Left half of the head and body of a 14 g flapping toy bird. Datum: the wing pivot, on the middle plane; sizes in mm.

- Closes on a right half there.
- Gears ahead of the motor sleeve reach 12.5 left and 28 down.
- Motor sleeve: 9.2 diameter, 11.9 down, ending 13 aft. Tail boom: 1.5 diameter, 6.8 down, running to 88 aft.
- The sleeve is part of the gear frame. The frame's plate, 3.2 to 4.2 aft, passes through the crown; its tongue, 4 wide, hangs from the sleeve to 22.6 down and ends 11 aft.
- Leads: the cell's three, 0.6 thick, run forward 11.5 down and up to 4 left; the rudder's two, 0.2 thick, run under the boom, 8 down. They end in a plug on the board, 37 aft and 16 down, and loop out to 8.6 left there.
- Circuit board, 0.4 thick, in the middle plane, 11 to 43 aft and 14 to 31 down. Charge socket and switch, on its lower edge at 16 and 28 aft, stand up to 3.6 left and must be reachable.
- Cell 12 × 20 × 6 (across, along, high), centred 55.6 aft and 11.5 down; it swells, and must be walled off.
- Wing levers and links work through the crown, up to 11 from the middle.
- Spar sockets swing to 19° below level.
- The motor sheds 1.3 W.
- A soft beak is glued on the nose.
- Sits on a table; survives crashes; least mass.
- 200,000 a year.

Least mass and crash survival point to moulded bead foam. The half parts on the middle plane, so seats, slot and windows all draw sideways without slides. Draft is 1.5°, and 4° where the mould halves slide shut on each other.

Walls are about 3 mm. A rib from 10 to 14.5 mm aft holds the motor's sleeve, with a port through it for air. That air leaves by a vent in the back, 25 mm long and 5.5 mm wide in this half. A bulkhead ahead of the cell seats its front end. The bay is 20.5 mm long and 6.8 mm high, so the cell has room to swell. The bulkhead reaches down into the belly's wall and so walls the cell off in this half, but for the slots that the cell's leads and the rudder's pass through. If it stopped 18 mm down, the hollow would stay open under it for at least 7 mm. The right half's bulkhead must reach as far, or the cell stays open to the hollow on that side; this is asked of that half's designer: BULKHEAD_Z is to be -33 there too.

The crown slot reaches 11.6 mm from the middle and is round-ended. The shoulders fall away from it to let the spar sockets pass. One belly window, 19 mm long, serves both socket and switch, and a shallow finger notch lets a child grip the charging plug. The belly has a flat to sit on. An oval spigot on the nose takes the beak and stops it turning.

The part in FreeCAD (millimetres):

```python
"""Left body."""

import math
import FreeCAD as App
import Part
from FreeCAD import Vector

PIVOT_HEIGHT = 33  # the wing pivot over the belly; the heights below count from the pivot
DRAFT, SHUT_OFF = 1.5, 4  # the second where cavity and core slide shut on each other
ROD_D = 1.5
BOOM_L = 85
BOOM_Z = -6.8
MODULE = 0.3
PINION_TEETH, WHEEL_TEETH, CRANK_TEETH = 9, 48, 40
MESH_OPENING = 0.17  # on the pinions' centre distances: 0.09 of backlash, for the mould's scatter and the nylon's swell
CRANK_OPENING = 0.1  # on the cranks' centre distance: the links' push bends the carriers toward each other
CRANK_AT = Vector((MODULE * CRANK_TEETH + CRANK_OPENING) / 2, -15.3, 0)
COMPOUND_ANGLE = 225  # from the left crank, so that the small pinion clears the right one
COMPOUND_AT = CRANK_AT + App.Rotation(Vector(0, 0, 1), COMPOUND_ANGLE).multVec(Vector(MODULE * (CRANK_TEETH + PINION_TEETH) / 2 + MESH_OPENING, 0, 0))
MOTOR_AT = Vector(0, COMPOUND_AT.y + math.sqrt((MODULE * (WHEEL_TEETH + PINION_TEETH) / 2 + MESH_OPENING) ** 2 - COMPOUND_AT.x**2), 0)
END_PLAY = 0.1
ROCKER_HUB = 3.1
PLATE_Z = -ROCKER_HUB - END_PLAY
FRAME_WALL = 1
BOSS_R = 1.8
COMPOUND_BOSS_END = -11
TONGUE_W = 4
MOTOR_D = 7
SLEEVE_R = MOTOR_D / 2 + FRAME_WALL + 0.1
BODY_ROWS = [
    (-32.8, -17.3, -25.9, -24.8, 4.8, 0.27, 5.4, 3.7, 0.5),
    (-28.8, -10.6, -21, -24, 7.6, 0.22, 8.4, 5.4, 1),
    (-21, -5, -15, -24.2, 11.1, 0.19, 12.7, 8, 1),
    (-11, -3.1, -8, -27, 14.1, 0.175, 16.7, 10.7, 1),
    (-1, -3.8, 0, -30.8, 16, 0.185, 19.2, 12.9, 0.65),
    (12, -3.6, 12, -33.6, 15.6, 0.24, 16.2, 11.2, 0.25),
    (27, -3.1, 27, -34.2, 13.2, 0.28, 12.6, 9, 0),
    (38, -3, 38, -33.3, 12.1, 0.3, 11, 7.6, 0),
    (52, -3, 52, -26.3, 10.4, 0.32, 11, 7.2, 0),
    (65, -3, 65, -19, 9.5, 0.34, 11.4, 8.8, 0),
    (72, -3.5, 72, -13.5, 5.8, 0.36, 7, 5, 0),
    (76, -4.3, 76, -9.8, 2.8, 0.38, 3.5, 2.4, 0),
]
BROW_OVERHANG = 1  # the cheek falls in under the ridge
SOLE_DRAFT = 0.7  # of the flat under the belly, on which the bird sits between flights
FOAM_WALL = 3.1
EYE_AT, EYE_YAW, EYE_PITCH, EYE_ROLL = (11.3, -16.4, -13.9), -22, 22, 9
EYE_HOLLOW, EYE_HOLLOW_OUT, EYEBALL, EYEBALL_OUT = (3, 9.5, 3.7), 1.7, (1.8, 5.8, 2.1), -1.7  # half axes, and how far each centre stands out
SPIGOT = (3.6, 2.8)
SPIGOT_L = 2.5
SPIGOT_TAPER = 20
SLOT_Y, SLOT_END_Y, SLOT_X, SLOT_R = (-4.3, 3.4), (-3.5, 1.9), 11.6, 2  # in the crown, for rockers and links: at the middle and at its ends
PLATE_SEAT_X = 3.7  # behind the slot
ROOM_Y, SADDLE_Y, SADDLE_Z = (-24, 63), (10, 14.5), -19  # the hollow, and the rib across it that seats motor and board
TONGUE_ROOM = 0.4  # behind and beside the frame's tongue, where it enters that rib
AIR_PORT, VENT_Y, VENT_X = (5, 10), (15.5, 40.5), 5.5  # air from the opening passes the saddle, runs along the motor and leaves by the back and the belly
CELL, CELL_AT = (12, 20, 6), Vector(0, 55.6, -11.5)
CELL_ROOM, CELL_SEAT, BULKHEAD_Z = (0.5, 0.25, 0.4), 2, -33  # room to swell; how far the cell reaches into its bulkhead; the bulkhead's foot, drawn to below the belly's skin so that it meets the wall all along
GRIP_R, GRIP_DEPTH = 8, 1.5  # the finger notch across the belly at the charge socket
BOARD_T, BOARD_Y, BOARD_Z = 0.4, 11.3, -31.3
BOARD_OUTLINE = [(0, 0), (23, 0), (31.2, 3.5), (31.2, 17.5), (14.4, 17.5), (14.4, 14.7), (0, 14.7)]  # its top edge bears on the motor's sleeve against the charging plug, and its step backs the motor
CHARGE_AT = (4.8, 2.95)
SWITCH_AT = (16.5, 2.4)
PLUG_Y = 14.7
WINDOW_X, WINDOW_FLARE = 1.9, 25
LEFT_WINDOW = (SWITCH_AT[0] + 4.6 - WINDOW_X, 4)  # length and width
LOOP_R = 2.3
PLUG_Z = BOARD_Z + PLUG_Y + 0.45
LEAD_Z = PLUG_Z + 2 * LOOP_R


def sin(degrees):
    return math.sin(math.radians(degrees))


def cos(degrees):
    return math.cos(math.radians(degrees))


def tan(degrees):
    return math.tan(math.radians(degrees))


def prism(points, along):
    return Part.Face(Part.makePolygon(points + points[:1])).extrude(along)


def outline(x, y_from, y_to, z_from, z_to, radius):
    """A rectangle square to X, with round corners unless radius is 0."""
    if not radius:
        return Part.makePolygon([Vector(x, y, z) for y, z in ((y_to, z_to), (y_from, z_to), (y_from, z_from), (y_to, z_from), (y_to, z_to))])
    centres = [(y_to - radius, z_to - radius), (y_from + radius, z_to - radius), (y_from + radius, z_from + radius), (y_to - radius, z_from + radius)]
    corners = [[Vector(x, y + radius * cos(90 * i + turn), z + radius * sin(90 * i + turn)) for turn in (0, 45, 90)] for i, (y, z) in enumerate(centres)]
    edges = []
    for corner, following in zip(corners, corners[1:] + corners[:1]):
        edges += [Part.Arc(*corner).toShape(), Part.LineSegment(corner[2], following[0]).toShape()]
    return Part.Wire(edges)


def drafted(x, length, y_from, y_to, z_from, z_to, radius, draft):
    """A block from x toward +X that narrows by draft on all four sides."""
    lean = length * tan(draft)
    return Part.makeLoft([
        outline(x, y_from, y_to, z_from, z_to, radius),
        outline(x + length, y_from + lean, y_to - lean, z_from + lean, z_to - lean, radius - lean if radius else 0),
    ], True, True)


def section_edges(row, start):
    """Crown and flank of the left half; they meet in the brow ridge, and begin at x = start."""
    top_y, top_z, keel_y, keel_z, brow, share, cheek, belly, sharp = row
    at = lambda x, down: Vector(x, top_y + (keel_y - top_y) * down, top_z + (keel_z - top_z) * down)
    flank = lambda x, down: at(x, share + (1 - share) * down)
    edges = []
    for poles in ([at(start, 0), at(0.4 * brow, 0.02), at((0.98 - 0.28 * sharp) * brow, 0.42 * share), at(brow, share)],
                  [at(brow, share), flank(brow - BROW_OVERHANG * sharp, 0.18), flank(cheek, 0.6), flank(belly, 0.97), at(start, 1)]):
        curve = Part.BezierCurve()
        curve.setPoles(poles)
        edges.append(curve.toShape())
    return edges + [Part.LineSegment(at(start, 1), at(start, 0)).toShape()]


def even(rows, count=30):
    """Rows at even steps, on curves that pass through the given ones and never overshoot them."""
    steps = [math.dist(a[:5], b[:5]) for a, b in zip(rows, rows[1:])]
    rates = [[(v - u) / h for u, v in zip(a, b)] for a, b, h in zip(rows, rows[1:], steps)]
    slopes = [rates[0], *([2 * p * q / (p + q) if p * q > 0 else 0 for p, q in zip(a, b)] for a, b in zip(rates, rates[1:])), rates[-1]]
    out = []
    for i in range(count):
        s, k = i * sum(steps) / (count - 1), 0
        while k < len(steps) - 1 and s > steps[k]:
            s, k = s - steps[k], k + 1
        t, h = s / steps[k], steps[k]
        out.append([(1 + 2 * t) * (1 - t) ** 2 * a + t * (1 - t) ** 2 * h * p + t * t * (3 - 2 * t) * b + t * t * (t - 1) * h * q for a, b, p, q in zip(rows[k], rows[k + 1], slopes[k], slopes[k + 1])])
    return out


def half_loft(rows, start):
    return Part.makeLoft([Part.Wire(section_edges(row, start)) for row in even(rows)], True, False, False, 8)


def inset(before, row, after):
    """The row of the room inside a row of the skin; it lies further in where the skin slopes."""
    top_y, top_z, keel_y, keel_z, brow, share, cheek, belly, sharp = row
    top, keel = Vector(top_y, top_z, 0), Vector(keel_y, keel_z, 0)
    depth = (keel - top).Length
    down = (keel - top) * (1 / depth)
    crown_run, keel_run = (Vector(after[k] - before[k], after[k + 1] - before[k + 1], 0) for k in (0, 2))
    over, under = (FOAM_WALL * run.Length / down.cross(run).Length for run in (crown_run, keel_run))
    side = FOAM_WALL * (1 + 0.08 * sharp) * math.hypot(1, 2 * (after[4] - before[4]) / (crown_run + keel_run).Length)
    top, keel = top + down * over, keel - down * under
    return (top.x, top.y, keel.x, keel.y, brow - side, (share * depth - (0.7 - 0.36 * sharp) * over) / (depth - over - under), cheek - 1.12 * side, belly - 0.72 * side, sharp / 2)


def room_rows():
    rows = even(BODY_ROWS)[1:-2]
    return [inset(*three) for three in zip(rows, rows[1:], rows[2:])]


def beak_plane():
    """The face that the beak sits on: z runs out toward its tip, y up toward the crown."""
    top_y, top_z, keel_y, keel_z = BODY_ROWS[0][:4]
    tilt = math.degrees(math.atan2(top_z - keel_z, top_y - keel_y))
    return App.Placement(Vector(0, (top_y + keel_y) / 2, (top_z + keel_z) / 2), App.Rotation(Vector(1, 0, 0), tilt))


EYE = App.Placement(Vector(*EYE_AT), App.Rotation(Vector(0, 0, 1), EYE_YAW) * App.Rotation(Vector(1, 0, 0), EYE_PITCH) * App.Rotation(Vector(0, 1, 0), EYE_ROLL))


def ellipsoid(half_axes, out):
    """At the eye, its centre standing out by out; its seam lies on the side that it is shifted to."""
    x, y, z = half_axes
    stretch = App.Matrix()
    stretch.scale(Vector(x, z, y))
    turn = App.Rotation(Vector(1, 0, 0), 90) * App.Rotation(Vector(0, 0, 1), 0 if out > 0 else 180)
    egg = Part.makeSphere(1).transformGeometry(stretch)
    return egg.transformed((EYE * App.Placement(Vector(out, 0, 0), turn)).toMatrix())


def oval_cone(length):
    """The beak's spigot along Z."""
    ovals = []
    for z in (0, length):
        major, minor = (half - z * tan(SPIGOT_TAPER) for half in SPIGOT)
        ovals.append(Part.Wire([Part.Ellipse(Vector(0, 0, z), major, minor).toShape()]))
    return Part.makeLoft(ovals, True, True).rotated(Vector(0, 0, 0), Vector(0, 0, 1), 180)  # the seam goes to the right half


GRIP_Y = BOARD_Y + CHARGE_AT[0]
CELL_FRONT, CELL_REAR = CELL_AT.y - CELL[1] / 2 - CELL_ROOM[1], CELL_AT.y + CELL[1] / 2 + CELL_ROOM[1]
BULKHEAD_Y = (CELL_FRONT - 2.8, CELL_FRONT + CELL_SEAT)


def under_sole(rise):
    """All that lies under the belly's flat, raised by rise; to subtract."""
    place = App.Placement(Vector(0, 0, rise - PIVOT_HEIGHT), App.Rotation(Vector(0, 1, 0), -SOLE_DRAFT))
    return Part.makeBox(40, 140, 10, Vector(-20, -70, -10)).transformed(place.toMatrix())


def grip(radius, length):
    """The finger notch from x = -1, wider toward +X."""
    return Part.makeCone(radius + length * tan(DRAFT), radius, length, Vector(length - 1, GRIP_Y, GRIP_DEPTH - PIVOT_HEIGHT - GRIP_R), Vector(-1, 0, 0))


def body_skin():
    """The left half of head and body as one solid."""
    skin = half_loft(BODY_ROWS, -0.3)
    skin = skin.cut(ellipsoid(EYE_HOLLOW, EYE_HOLLOW_OUT))
    skin = skin.fuse(ellipsoid(EYEBALL, EYEBALL_OUT))
    skin = skin.fuse(oval_cone(SPIGOT_L).transformed(beak_plane().toMatrix()))
    skin = skin.cut(under_sole(0))
    skin = skin.cut(grip(GRIP_R, 12))  # finger notch
    end = BODY_ROWS[-1][0]  # draft on the tail end
    skin = skin.cut(prism([Vector(-1, end - 0.05, -20), Vector(10, end - 0.35, -20), Vector(10, end + 1, -20), Vector(-1, end + 1, -20)], Vector(0, 0, 20)))
    return skin.cut(Part.makeBox(10, 140, 60, Vector(-10, -50, -50)))


def body_room():
    """The hollow of the left half, toward +X"""
    lean = 20 * tan(DRAFT)
    room = half_loft(room_rows(), -0.6)
    for front, rear in ((-35, ROOM_Y[0]), (ROOM_Y[1], 80)):  # solid nose and tail end
        room = room.cut(prism([Vector(-1, front, -40), Vector(19, front - lean, -40), Vector(19, rear + lean, -40), Vector(-1, rear, -40)], Vector(0, 0, 40)))
    # saddle, the cell's bulkhead, and a pad behind the finger notch
    for (front, rear), z in ((SADDLE_Y, SADDLE_Z), (BULKHEAD_Y, BULKHEAD_Z)):
        room = room.cut(drafted(-1, 20, front, rear, z, 0, 0, -DRAFT))
    room = room.cut(grip(GRIP_R + FOAM_WALL, 20))
    room = room.cut(under_sole(FOAM_WALL))
    return room.cut(ellipsoid([half + FOAM_WALL for half in EYE_HOLLOW], EYE_HOLLOW_OUT))


def belly_window(length, width):
    """For charge socket, lamp and switch; its side flares outward, square to the skin."""
    y, z = BOARD_Y + WINDOW_X, BOARD_Z + 5.5
    window = drafted(-0.6, width + 5, y, y + length, z - 10, z, 1.2, SHUT_OFF)
    flare = App.Placement(Vector(width, 0, BOARD_Z + FOAM_WALL), App.Rotation(Vector(0, 1, 0), 90 - WINDOW_FLARE))
    return window.cut(Part.makeBox(40, 60, 20, Vector(-20, 0, 0)).transformed(flare.toMatrix()))


def body_pockets():
    """Seats, wire ways and openings of the left half, all drawn from the parting plane toward +X."""
    pockets = []

    def pocket(y_from, y_to, z_from, z_to, depth, radius=0.5, draft=DRAFT):
        pockets.append(drafted(-0.6, depth + 0.6, y_from, y_to, z_from, z_to, radius, draft))

    # the cell's bay
    high, deep = CELL[2] / 2 + CELL_ROOM[2], CELL[0] / 2 + CELL_ROOM[0]
    corners = [(-0.6, -high), (deep, deep * tan(DRAFT) - high), (deep, high - deep * tan(DRAFT)), (-0.6, high)]
    bay = prism([Vector(x, CELL_FRONT, CELL_AT.z + z) for x, z in corners], Vector(0, CELL_REAR - CELL_FRONT, 0))
    bay = bay.makeFillet(1.4, [e for e in bay.Edges if e.CenterOfMass.x > deep - 0.01 and e.BoundBox.YLength > 1])
    for y, way in ((CELL_FRONT, 1), (CELL_REAR, -1)):  # draft on the bay's ends
        bay = bay.cut(prism([Vector(-0.6, y, -20), Vector(10, y, -20), Vector(10, y + way * 10 * tan(DRAFT), -20)], Vector(0, 0, 20)))
    pockets.append(bay)

    # rockers and links
    corners = [(-0.6, SLOT_Y[0]), (SLOT_X, SLOT_END_Y[0]), (SLOT_X, SLOT_END_Y[1]), (-0.6, SLOT_Y[1])]
    slot = prism([Vector(x, y, -13) for x, y in corners], Vector(0, 0, 12))
    slot = slot.makeFillet(SLOT_R, [e for e in slot.Edges if e.CenterOfMass.x > SLOT_X - 0.01 and e.BoundBox.ZLength > 1])
    # draft on the steel over the slot
    y = SLOT_END_Y[1] - 10
    slot = slot.cut(prism([Vector(-0.6, y, -1), Vector(SLOT_X, y, -2), Vector(SLOT_X, y, -1)], Vector(0, 20, 0)))
    pockets.append(slot)

    pocket(SLOT_END_Y[1], FRAME_WALL + 0.3 - PLATE_Z, -10, -1, PLATE_SEAT_X, draft=SHUT_OFF)  # the frame's plate
    pocket(0, VENT_Y[0] + 2, BOOM_Z - 0.6, 0, BOSS_R + 0.05, draft=SHUT_OFF)  # the frame's web and the boom's boss
    pocket(SADDLE_Y[0] - 1.5, SADDLE_Y[1] + 1.5, MOTOR_AT.y - AIR_PORT[0] / 2, MOTOR_AT.y + AIR_PORT[0] / 2, AIR_PORT[1], 1)
    pocket(SADDLE_Y[0] - 1.5, TONGUE_ROOM - COMPOUND_BOSS_END, SADDLE_Z - 1.5, MOTOR_AT.y, TONGUE_W / 2 + max(COMPOUND_AT.x, 0) + TONGUE_ROOM)  # the frame's tongue
    pocket(*VENT_Y, BOOM_Z - 1.5, 0, VENT_X, 1, SHUT_OFF)
    pocket(BULKHEAD_Y[0] - 1, BODY_ROWS[-1][0] + 1, BOOM_Z - 1.6, BOOM_Z - 0.2, 1.2, 0.3)  # the rudder's wires
    pockets.append(belly_window(*LEFT_WINDOW))
    pocket(BULKHEAD_Y[0] - 1, CELL_FRONT + 1, LEAD_Z - 0.7, LEAD_Z + 0.7, 4.4)  # the cell's leads
    # groove for the board
    pockets.append(prism([Vector(-0.6, BOARD_Y + y, BOARD_Z + z) for y, z in BOARD_OUTLINE], Vector(0.6 + BOARD_T / 2, 0, 0)))
    along_y = App.Rotation(Vector(0, 1, 1), 180)
    for z, radius, y_from, y_to in ((BOOM_Z, ROD_D / 2, BULKHEAD_Y[0] - 1, BOOM_L), (BOOM_Z, BOSS_R, 0, SADDLE_Y[1] + 0.6), (MOTOR_AT.y, SLEEVE_R - 0.05, SADDLE_Y[0] - 1, SADDLE_Y[1] + 0.6)):
        pockets.append(Part.makeCylinder(radius, y_to - y_from).transformed(App.Placement(Vector(0, y_from, z), along_y).toMatrix()))
    return pockets


half = body_skin().cut(body_room())
for tool in body_pockets():
    half = half.cut(tool)

result = half.removeSplitter()
Part.show(result)
```
